Two small range sensors look forward through the skirt of a serving robot, just above the counter. Please design the part that holds one of them; we need 100 a year.

Datum: the point midway between two M3 threads in the top of the chassis plate, which lie 19 mm apart across the robot. The sensor's back must stand upright 12 mm ahead of the datum, with its optical axis 11 mm above the plate and on the centreline, in line with a window in the skirt. The module is 26 wide, 12 high and 3 thick. It has two M3 clearance holes 19 mm apart, level with the axis, and a lead of up to 5 mm that leaves straight back from its middle. The skirt's inside is at least 18 mm ahead of the datum.

The module weighs 2 g, but someone may tug the lead with 10 N. Nobody can get a spanner behind the sensor once it is in place. Crumbs and damp get in here.

A level view and fixed screw positions ask for a plain angle: a foot on the plate and an upright face 12 mm ahead of the threads. It is laser cut from 1.5 mm mild steel, bent once and zinc plated for the damp.

Since no spanner reaches behind the sensor, the face has two 4.2 mm holes for self-clinching M3 nuts, 19 mm apart and 11 mm up. The module's screws then go in from the front. A 6 mm hole between them passes the 5 mm lead straight back.

The angle is 30 mm wide, 2 mm more than the module on each side, and 17 mm high. A 10 N tug at 11 mm gives 110 N·mm at the bend. Over a modulus of 30 x 1.5² / 6 = 11 mm³ that is 10 MPa, so the sensor keeps its aim. The foot has two 3.4 mm holes, and the free corners are rounded to 2 mm.

The part in build123d (millimetres):

```python
"""Sensor bracket. X forward, Z up from the top of the chassis plate; the brief's datum lies at x = 179, y = 0, z = 0."""

from build123d import *

CLEAR = {3: 3.4, 4: 4.5, 5: 5.5}  # clearance holes by thread
CLINCH_HOLE = 4.2
CHASSIS_Z, CHASSIS_T = 24, 4
FLOOR = CHASSIS_Z + CHASSIS_T
SENSOR = (26, 12, 3)
SENSOR_HOLES = 19
RANGE_X = 191
RANGE_Y = 98
RANGE_Z = 39
RANGE_T = 1.5
RANGE_FOOT = 174
SIDES = (-1, 1)  # right, left


def rods(plane, places, diameter, start, end):
    """Cylinders square to a plane, for holes and bosses."""
    return [Solid.make_cylinder(diameter / 2, end - start, Plane(plane.from_local_coords((u, v, start)), plane.x_dir, plane.z_dir)) for u, v in places]


def bent(plane, line, thickness, inside=None):
    """The section of a sheet that is bent square along a middle line; the inside radius is one thickness unless given."""
    points = [Vector(p) for p in line]
    ways = [Vector(), *[(b - a).normalized() for a, b in zip(points, points[1:])], Vector()]
    faces = [[p + Vector(0, 0, side).cross(a + b) * thickness / 2 for p, a, b in zip(points, ways, ways[1:])] for side in SIDES]
    with BuildSketch(plane) as section:
        with BuildLine():
            for side, face in zip(SIDES, faces):
                start = face[0]
                for corner, a, b in zip(face[1:-1], ways[1:], ways[2:]):
                    turn = a.cross(b).Z
                    radius = (inside or thickness) + thickness * (side * turn < 0)
                    start = JernArc(Line(start, corner - a * radius) @ 1, a, radius, 90 * turn) @ 1
                Line(start, face[-1])
            for end in (0, -1):
                Line(faces[0][end], faces[1][end])
        make_face()
    return section.sketch


XY = Plane.XY
FRONT = Plane.YZ  # u is y, v is z; it looks forward
RIGHT = Plane.XZ  # u is x, v is z; it looks to the right, so its depths are -y


def shifted(places, x=0, y=0):
    return [(u + x, v + y) for u, v in places]


SENSOR_SCREWS = [(-SENSOR_HOLES / 2, 0), (SENSOR_HOLES / 2, 0)]
RANGE_FEET = [(RANGE_FOOT + 5, side * RANGE_Y + u) for side in SIDES for u, _ in SENSOR_SCREWS]

t = RANGE_T
with BuildPart() as bracket:
    extrude(bent(RIGHT, [(RANGE_FOOT, t / 2), (RANGE_X - t / 2, t / 2), (RANGE_X - t / 2, RANGE_Z - FLOOR + 6)], t), SENSOR[0] / 2 + 2, both=True)
    fillet(bracket.edges().filter_by(Axis.X).group_by(Axis.Z)[-1] + bracket.edges().filter_by(Axis.Z).group_by(Axis.X)[0], 2)
    add(rods(XY, [(RANGE_FEET[0][0], u) for u, _ in SENSOR_SCREWS], CLEAR[3], 0, t), mode=Mode.SUBTRACT)
    add(rods(FRONT, shifted(SENSOR_SCREWS, 0, RANGE_Z - FLOOR), CLINCH_HOLE, RANGE_X - t, RANGE_X), mode=Mode.SUBTRACT)
    add(rods(FRONT, [(0, RANGE_Z - FLOOR)], 6, RANGE_X - t, RANGE_X), mode=Mode.SUBTRACT)  # for the lead

result = bracket.part
```
